One bearing carrier has to serve two places in a robot's wrist. In both it holds a short 12 mm shaft that has a mitre gear at its inner end, so the shaft must run true to the housing. Levels are from the machined mounting face, outward positive.

The housing has a 36 mm bore, 21 mm deep. The shaft runs in two 6001 bearings (12 x 28 x 8), at −17 to −9 and at 18 to 26. Its middle is 16 mm thick. A spur gear turns just beyond 26.

In the first place the carrier is also the pivot of the tilting wrist head: a 6812 bearing (60 x 78 x 10) sits on it from 16 to 26, and a 60 x 75 x 8 lip seal runs on it from 7 to 15. The radial load reaches 2 kN. In the second place it stands in a 61 mm recess. Greased; 1,600 a year.

The first place sets the outside: a 60 mm journal from the mounting face to 26 mm, for both the seal and the 6812. It also clears the 61 mm recess of the second place, so one part does for both.

It is turned from C45. A 35.98 mm spigot centres it with 0.02 mm of play; it reaches 17 mm deep, and is straight from the mounting face to a 0.5 mm chamfer at its inner end. Spigot, journal and both 28 mm bearing seats are ground in one holding, because any error between them would shift the mitre mesh. A 24 mm bore joins the seats; its ends form the bearings' shoulders, and the shaft turns clear inside.

Four M4 screws on a 48 mm circle hold it to the housing. Their heads are sunk 8 mm deep, out of the spur gear's way, and 2 mm of wall remains outside them under the journal. At the mounting face the journal begins with a cone, 2 mm by 6 mm, which opens the seal's lip when the carrier is pushed in through it.

The part in build123d (millimetres):

```python
"""Cartridge. z points outward along the shaft, and the mounting face lies at z = 42."""

import math
from typing import NamedTuple
from build123d import *

ALONG_Z = Plane.XY
STOCK = 3  # machining stock on castings
EDGE = 0.5  # lead-in on turned ends, and the break on cut edges that a hand meets
PRESS = 0.01
FINE = 0.02
SEAL_LEAD = (2, 6)
CORD_LEAD = 2.7
CORD_SQUEEZED = 1.5
CLEARANCE = {3: 3.4, 4: 4.5, 5: 5.5, 6: 6.6, 8: 9, 10: 11, 12: 13.5}


def polar(radius, angle):
    return (radius * math.cos(math.radians(angle)), radius * math.sin(math.radians(angle)))


def ring(circle, count, start=0.0):
    return [polar(circle / 2, start + 360 * k / count) for k in range(count)]


class Round(NamedTuple):
    """A round face, recess or seat. cored: its diameter as cast; hole: the opening in its floor."""
    name: str
    frame: Plane
    z: float
    way: int
    d: float
    depth: float = 0
    at: tuple = (0, 0)
    cored: float = 0
    hole: float = 0
    lead: float = 0
    fit: bool = False
    over: float = STOCK


class Flat(NamedTuple):
    """A faced pad within the corners (u0, v0, u1, v1), which keep the cutter's radius."""
    name: str
    frame: Plane
    z: float
    way: int
    corners: tuple
    radius: float = 10
    over: float = STOCK


class Holes(NamedTuple):
    """Drilled holes; tapped to `thread` deep, reamed, or with a spot face (diameter, depth). lead: the countersink at the mouth."""
    name: str
    frame: Plane
    z: float
    way: int
    points: list
    d: float
    depth: float
    tap: float = 0
    thread: float = 0
    pitch: float = 0
    ream: bool = False
    spot: tuple = ()
    lead: float = 0


class Rim(NamedTuple):
    """A broken edge: round a diameter or an outline, or at a mouth (side -1). depth: of the cutter's point."""
    name: str
    frame: Plane
    z: float
    way: int
    shape: object
    points: list = [(0, 0)]
    side: int = 1
    depth: float = 1.5
    arc: tuple = (0, 360)


class Groove(NamedTuple):
    """A face groove for an O-ring of the bore d."""
    name: str
    frame: Plane
    z: float
    way: int
    d: float
    at: tuple


def cleared(name, frame, z, way, points, size, wall, spot=()):
    return Holes(name, frame, z, way, points, CLEARANCE[size], wall + 1, spot=spot)


class Turning(NamedTuple):
    """A turned blank: steps (diameter, from, to) along z, outside and inside, and grooves in the bore. leads: {(side, level): (across, along)} for longer chamfers."""
    outside: list
    inside: list = []
    grooves: list = []
    leads: dict = {}


BODY_HALF = 42
SMALL_MITRE_BACK = 25
GEAR_FLOOR = 68
CARTRIDGE_SPIGOT, CARTRIDGE_SEAT, CARTRIDGE_BOLTS = 36, 60, ring(48, 4, 45)
AT_6001 = (SMALL_MITRE_BACK, GEAR_FLOOR - 8)
CARTRIDGE = Turning([(CARTRIDGE_SPIGOT - FINE, SMALL_MITRE_BACK, BODY_HALF), (60 + PRESS, BODY_HALF, GEAR_FLOOR)],
                    [(28 - PRESS, AT_6001[0], AT_6001[0] + 8), (24, AT_6001[0] + 8, AT_6001[1]), (28 - PRESS, AT_6001[1], GEAR_FLOOR)], leads={(1, BODY_HALF): SEAL_LEAD})


def corners(points):
    """Each corner of a closed outline as (in, middle, out); a third number rounds it."""
    out = []
    for k, (u, v, *radius) in enumerate(points):
        here = Vector(u, v)
        if not radius:
            out.append((here, None, here))
            continue
        back, on = ((Vector(*points[i % len(points)][:2]) - here).normalized() for i in (k - 1, k + 1))
        half = math.radians(back.get_angle(on)) / 2
        leg, rise = radius[0] / math.tan(half), radius[0] / math.sin(half) - radius[0]
        out.append((here + back * leg, here + (back + on).normalized() * rise, here + on * leg))
    return out


def outline(points, plane=Plane.XY, z=0.0):
    bends, edges = corners(points), []
    for (start, middle, end), following in zip(bends, [*bends[1:], bends[0]]):
        if middle is not None:
            edges.append(Edge.make_three_point_arc(start, middle, end))
        if (following[0] - end).length > 1e-6:
            edges.append(Edge.make_line(end, following[0]))
    return Face(Wire(edges)).moved(plane.offset(z).location)


def offset_outline(points, by):
    """A convex, anticlockwise outline, grown on all sides."""
    out = []
    for k, (u, v, *radius) in enumerate(points):
        back, on = ((Vector(*points[i % len(points)][:2]) - Vector(u, v)).normalized() for i in (k - 1, k + 1))
        moved = Vector(u, v) - (back + on).normalized() * by / math.sin(math.radians(back.get_angle(on)) / 2)
        out.append((moved.X, moved.Y, *[r + by for r in radius]))
    return out


def rectangle(u0, v0, u1, v1, radius=0):
    return [(u, v, *[radius] * bool(radius)) for u, v in ((u0, v0), (u1, v0), (u1, v1), (u0, v1))]


def prism(points, frame, start, end, mode=Mode.ADD, draft=0):
    """Extrudes an outline between two levels of a frame. With draft it narrows on the way, and its corners run anticlockwise."""
    return extrude(outline(points, frame, start), end - start, dir=frame.z_dir, taper=draft, mode=mode)


def spun(points, frame=ALONG_Z, at=(0, 0), mode=Mode.ADD):
    """Revolves a half section (radius, level) about a frame's axis."""
    origin = frame.from_local_coords(at)
    section = outline(points, Plane(origin=origin, x_dir=frame.x_dir, z_dir=-frame.y_dir))
    return revolve(section, Axis(origin, frame.z_dir), mode=mode)


def disc(d, start, end, frame=ALONG_Z, at=(0, 0), mode=Mode.ADD):
    return spun([(0, start), (d / 2, start), (d / 2, end), (0, end)], frame, at, mode)


def stepped(steps, side, leads={}):
    """The profile (radius, level) of turned steps, outside (1) or inside (-1), with every free edge chamfered."""
    points = []
    for k, (d, start, end) in enumerate(steps):
        for level, inward, other in ((start, 1, k - 1), (end, -1, k + 1)):
            drop = (d - steps[other][0]) * side / 2 if 0 <= other < len(steps) else EDGE
            c = EDGE if drop > EDGE + 0.05 else max(drop, 0)
            across, along = leads.get((side, level), (c, c))
            points += [(d / 2 - side * across, level), (d / 2, level + inward * along)][::inward] if c else [(d / 2, level)]
    return [p for k, p in enumerate(points) if not k or math.dist(p, points[k - 1]) > 1e-6]


def turn_blank(blank):
    start, end = blank.outside[0][1], blank.outside[-1][2]
    inside = stepped(blank.inside, -1, blank.leads) if blank.inside else [(0, start), (0, end)]
    if inside[-1][1] < end:
        inside = [*inside[:-2], (inside[-2][0], inside[-1][1]), (0, inside[-1][1]), (0, end)]
    if inside[0][1] > start:
        inside = [(0, start), (0, inside[0][1]), (inside[1][0], inside[0][1]), *inside[2:]]
    spun([*stepped(blank.outside, 1, blank.leads), *reversed(inside)])
    for groove in blank.grooves:
        disc(*groove, mode=Mode.SUBTRACT)


def rim_cutter(f):
    tip, half = f.side * (f.depth - EDGE), f.depth + 0.5
    if isinstance(f.shape, list):
        kept = loft([outline(offset_outline(f.shape, -EDGE - level), f.frame, f.z + f.way * level) for level in (-half - 0.5, 1)], ruled=True, mode=Mode.PRIVATE)
        return [prism(offset_outline(f.shape, tip), f.frame, f.z - f.way * half, f.z + f.way * 0.5, Mode.PRIVATE) - kept]
    vee = [(f.shape / 2 + tip + out, f.z + f.way * level) for out, level in ((-half, 0.5), (0, -f.depth), (half, 0.5))]
    groove = revolve(outline(vee, Plane.XZ), Axis.Z, f.arc[1] - f.arc[0], mode=Mode.PRIVATE)
    return [groove.moved(f.frame.location * Pos(*at) * Rot(0, 0, f.arc[0])) for at in f.points]


def cutter(feature):
    """What a feature removes."""
    f = feature
    if isinstance(f, Rim):
        return rim_cutter(f)
    if isinstance(f, Flat):
        return [prism(rectangle(*f.corners, f.radius), f.frame, f.z, f.z + f.way * (f.over + 1), Mode.PRIVATE)]
    if isinstance(f, Groove):
        section, points = rectangle(f.d / 2, -CORD_SQUEEZED, f.d / 2 + CORD_LEAD, 0.5), [f.at]
    elif isinstance(f, Round):
        r = f.d / 2
        mouth = [(r, -f.lead), (r + f.lead, 0), (r + f.lead, 0.5), (r, 0.5)] if f.lead else []
        section, points = [(0, -f.depth), (r, -f.depth), *mouth, (r, f.over + 1), (0, f.over + 1)], [f.at]
    else:
        section, points = [(0, -f.depth), (f.d / 2, -f.depth)], f.points
        if f.tap:
            section += [(f.d / 2, -f.thread), (f.tap / 2, -f.thread)]
        if f.spot:
            section += [(section[-1][0], -f.spot[1]), (f.spot[0] / 2, -f.spot[1])]
        if f.lead:
            section += [(section[-1][0], -f.lead), (section[-1][0] + f.lead + 0.5, 0.5)]
        section += [(section[-1][0], STOCK if f.spot else 0.5), (0, STOCK if f.spot else 0.5)]
    tool = spun([(r, f.z + f.way * level) for r, level in section], f.frame, mode=Mode.PRIVATE)
    return [tool.moved(Location(f.frame.x_dir * u + f.frame.y_dir * v)) for u, v in points]


def machine(features):
    for feature in features:
        add(cutter(feature), mode=Mode.SUBTRACT)


CARTRIDGE_FEATURES = [cleared("screws", ALONG_Z, GEAR_FLOOR, 1, CARTRIDGE_BOLTS, 4, GEAR_FLOOR - BODY_HALF, spot=(8, GEAR_FLOOR - CARTRIDGE_SEAT))]

with BuildPart() as cartridge:
    turn_blank(CARTRIDGE)
    machine(CARTRIDGE_FEATURES)

result = cartridge.part
```
